A wooden air chest feeds a brass whistle, and this closes the chest's open side. From the whistle's axis, in mm across and up, the chest's flat face runs from -14 to 20.1 and from -15 to 20. Its opening runs from -7 to 17 and from -12 to 17. The whistle, an 8 mm brass tube, ends flush with the lid's inner face. There a leather-faced disc of 10 mm, on the tube's axis, presses with 0.3 N to shut the air off. The disc's 2 mm steel rod slides out through the lid at (0, -8.75), and very little air may follow it. The pressure is 0.85 kPa, and the whistle uses about 23 cm³/s. 150 a year.

The lid is a cover, the whistle's mount, a valve seat and a bearing for the rod. A flat plate of C260 brass, 1.5 mm thick, serves for all four. It is cut by laser and tumbled, and the tube can be soldered into it.

At 33.1 × 34 mm it overlaps the opening by at least 2.1 mm on every side for glue, and stays inside the chest's face. The tube's hole is 8.1 mm, a solder gap. The 10 mm disc then seats on a ring of flat brass about 1 mm wide round the tube.

The rod's hole is drilled to 2.05 mm. With the rod centred, the gap of 0.025 mm leaks π × 2 × 0.025³ × 850 / (12 × 1.8 × 10⁻⁵ × 1.5) ≈ 260 mm³/s, about 1% of what the whistle uses. So no packing is needed, and the rod slides freely.

CAD program (build123d, mm):

```python
"""Chest lid."""

import math
from build123d import *

FOOT_H = 12.6
COVER_T = 0.4
SPACER_H = 5
BLOCK_Z = FOOT_H + COVER_T
PLATE_T = 2
BED_Z = BLOCK_Z + SPACER_H
BED_TOP = BED_Z + PLATE_T
STEEL_T = 1.5  # the lid's thickness, though it is brass
CAM_T = 1.5
AIR_CAM_Z = 25.5
CHEST_H = 35
CHEST_FRONT = -52
CHEST_ROOM = (-45, -21, 23, 52)  # y from, y to, z from, z to
WHISTLE_Y = -38
WHISTLE_Z = 35
WHISTLE_D = 8
VALVE_Z = AIR_CAM_Z + CAM_T / 2
VALVE_ROD_D = 2


def path(points, close=False):
    """A line through (x, y), or (x, y, radius) where the corner is rounded."""
    spots, count, stops = [Vector(p[0], p[1]) for p in points], len(points), []
    for k, point in enumerate(points):
        here = spots[k]
        if len(point) < 3:
            stops.append((here,))
            continue
        back, on = (spots[k - 1] - here).normalized(), (spots[(k + 1) % count] - here).normalized()
        half = math.acos(back.dot(on)) / 2
        reach, sag = point[2] / math.tan(half), point[2] / math.sin(half) - point[2]
        stops.append((here + back * reach, here + (back + on).normalized() * sag, here + on * reach))
    edges = []
    for k, stop in enumerate(stops):
        if len(stop) == 3:
            edges.append(Edge.make_three_point_arc(*stop))
        if (close or k < count - 1) and (stops[(k + 1) % count][0] - stop[-1]).length > 1e-6:
            edges.append(Edge.make_line(stop[-1], stops[(k + 1) % count][0]))
    return Wire(edges)


def outline(points, plane=Plane.XY):
    """The face inside such a line, looking the way of the plane."""
    face = Face(path(points, close=True))
    return plane * (face if face.normal_at().Z > 0 else -face)


def whistle_plate(face, play):
    """A plate across the whistle and its valve rod, about the whistle's axis."""
    with BuildPart() as plate:
        extrude(face, amount=STEEL_T)
        Hole((WHISTLE_D + 0.1) / 2)
        with Locations((0, VALVE_Z - WHISTLE_Z)):
            Hole((VALVE_ROD_D + play) / 2)
    return plate.part


y0, y1, z0, z1 = CHEST_FRONT - WHISTLE_Y, CHEST_ROOM[1] + 2.1 - WHISTLE_Y, BED_TOP + 0.5 - WHISTLE_Z, BED_TOP + CHEST_H - 0.5 - WHISTLE_Z

result = whistle_plate(outline([(y0, z0, 1), (y1, z0, 1), (y1, z1, 1), (y0, z1, 1)]), 0.05)
```
